This plate carries a tape picker's whole track on a library's flat floor; 4,000 are needed a year, each under 0.6 kg. In mm from the fixed rail's front end on the centre line (x, y), it takes M4 floor screws at (±30, 20), (-21, 257), (86, 311) and (27, 437); the rail's M3.5 screws at (±19.8, 21.6) and (±19.8, 231) and 3 mm dowels at (20, 45) and (20, 241); a joint support with M3 screws from below at (0, 235) and (0, 250) and dowels at (-5.5, 242) and (5.5, 256.5); a 10 mm pivot post with a 14 x 1.5 mm head below at (0, 344.5); two 4 mm stop pins 24 mm from the post, 10.5 degrees behind the x axis; a worm bracket with M3 screws from below at (85.2, 340.7) and (85.2, 365.7) and dowels at (85.2, 330.2) and (85.2, 376.2); and an M5 stop at (27, 450.3). Two M3 sensor screws sit 35 mm from the post at -60 and 30 degrees, an M3 clip at (21.5, 264.5), and tools must reach through at (0, 260.5) and (0, 273.8).

Everything that sets the track's alignment is a hole in this plate, so the holes matter more than the outline. I laser-cut the outline from 6 mm 5052 aluminium, then drill, ream and tap from the underside in one set-up, so that post, dowels and pins share one datum.

6 mm gives the pressed dowels 5.5 mm of grip and the M5 stop about six turns of thread. The area is about 28,000 mm², so the plate weighs 28,000 x 6 x 2.68 / 10⁶ = 0.45 kg; steel of this thickness would weigh 1.3 kg.

The outline is a 54 mm strip under the rail. It widens to 139 mm only around the pivot and the worm bracket, and ends in an 18 mm tail for the rear stop. A recess 15 mm wide and 1.6 mm deep sinks the post's head, and four countersinks sink the screws from below, so the plate lies flat. Black paint finishes it.

The model, in CadQuery:

```python
"""Base plate."""

import math
import cadquery as cq

DOWEL = (3, 10)
BASE_T = 6
PIVOT_Y = 344.5
BASE_OUTLINE = [(-36.5, 10), (-7.5, 10), (-7.5, 19), (7.5, 19), (7.5, 10), (36.5, 10), (36.5, 28), (27, 28), (27, 285), (46, 303), (96, 303),
                (96, 381.5), (46, 381.5), (36, 391.5), (36, 458), (18, 458), (18, 386), (8, 376), (-43, 376), (-43, 330), (-27, 298), (-27, 28),
                (-36.5, 28)]
BASE_CORNER = 2.5
BASE_MOUNTS = [(-30, 20), (30, 20), (-21, 257), (86, 311), (27, 437)]  # M4 into the library's floor; the rear three lie clear of the wheel
FLOOR_CLIP_AT = (21.5, 264.5)  # strain relief of the floor harness
RACK_MODULE = 1
RACK_PITCH = math.pi * RACK_MODULE
FOOT_SCREW = 3.5
FOOT_HOLES = [(side * 19.8, y) for y in (21.6, 231) for side in (-1, 1)]
FOOT_DOWELS = [(20, 45), (20, 241)]
TURN_RACK_SCREWS = [side * 22.5 * RACK_PITCH for side in (-1, 1)]
REAR_STOP_X = 27
REAR_STOP_HEAD = (8.5, 5)
WHEEL_TEETH = 124
WHEEL_MODULE = 1
WHEEL_Z = 11.7
POST_HEAD_D = 14
POST_HEAD_T = 1.5
POST_SEAT_D = 10
STOP_R = 24
STOP_ANGLE = 10.5
STOP_PIN = (4, 10, 0.8)
VANE_R = 45
TRACK_SENSORS_AT, TRACK_SENSOR_EAR = (-60, 30), 10  # the first alone sees a vane at 0 degrees, both at 90, the second alone at 180
WORM_D = 12
WORM_Z = 13.5
WHEEL_HELIX = math.degrees(math.asin(WHEEL_MODULE / WORM_D))
WORM_LEAD = math.pi * WHEEL_MODULE / math.cos(math.radians(WHEEL_HELIX))  # the pitch round the helical wheel
WORM_X = (WHEEL_TEETH * WORM_LEAD / math.pi + WORM_D) / 2  # leaves a quarter of a module at both roots
WORM_Y = PIVOT_Y + (WORM_Z - WHEEL_Z) * math.tan(math.radians(WHEEL_HELIX))
BRACKET_SCREWS = [(17, -4), (17, 21)]
BRACKET_DOWELS = [(17, -14.5), (17, 31.5)]
SUPPORT_SCREWS = (235, 250)
SUPPORT_DOWELS = [(-5.5, 242), (5.5, 256.5)]
DETENT_R = 84
SHUTTLE_Y = 138
TRAVEL = (-78, 292)
DECK_Y = (-52, 16)


def polar(r, degrees):
    return r * math.cos(math.radians(degrees)), r * math.sin(math.radians(degrees))


def about_pivot(r, degrees):
    return polar(r, degrees)[0], PIVOT_Y + polar(r, degrees)[1]


STOP_PINS = [about_pivot(STOP_R, STOP_ANGLE), about_pivot(STOP_R, 180 - STOP_ANGLE)]
TRACK_SENSOR_SCREWS = [about_pivot(VANE_R - TRACK_SENSOR_EAR, angle) for angle in TRACK_SENSORS_AT]
REAR_STOP = (REAR_STOP_X, SHUTTLE_Y + TRAVEL[1] + DECK_Y[1] + REAR_STOP_HEAD[0] / 2)
BASE_DOWELS = FOOT_DOWELS + SUPPORT_DOWELS + [(WORM_X + x, WORM_Y + y) for x, y in BRACKET_DOWELS]
BASE_COUNTERSUNK = [(0, y) for y in SUPPORT_SCREWS] + [(WORM_X + x, WORM_Y + y) for x, y in BRACKET_SCREWS]
BASE_TAPS = [(at, FOOT_SCREW) for at in FOOT_HOLES] + [(at, 3) for at in (*TRACK_SENSOR_SCREWS, FLOOR_CLIP_AT)] + [(REAR_STOP, 5)]
BASE_REAMED = [((0, PIVOT_Y), POST_SEAT_D)] + [(at, STOP_PIN[0]) for at in STOP_PINS] + [(at, DOWEL[0]) for at in BASE_DOWELS]
BASE_ACCESS = [((0, PIVOT_Y + TURN_RACK_SCREWS[0]), 7), ((0, PIVOT_Y - DETENT_R), 6)]  # for the turning rack's screw and for the ball plunger

outline = cq.Sketch().polygon(BASE_OUTLINE + BASE_OUTLINE[:1]).vertices().fillet(BASE_CORNER)
base = cq.Workplane("XY").placeSketch(outline).extrude(BASE_T)
base = base.pushPoints(BASE_MOUNTS).circle(4.5 / 2).cutThruAll()
for at, d in BASE_TAPS + BASE_REAMED + BASE_ACCESS:
    base = base.pushPoints([at]).circle(d / 2).cutThruAll()
base = base.pushPoints([(0, PIVOT_Y)]).circle((POST_HEAD_D + 1) / 2).cutBlind(POST_HEAD_T + 0.1)

# countersunk from below; the YX plane looks down and takes y first
base = (
    base.copyWorkplane(cq.Workplane("YX"))
    .pushPoints([(y, x) for x, y in BASE_COUNTERSUNK])
    .cskHole(2 * 1.7, 2 * 3.45, 90)
)

result = base
```
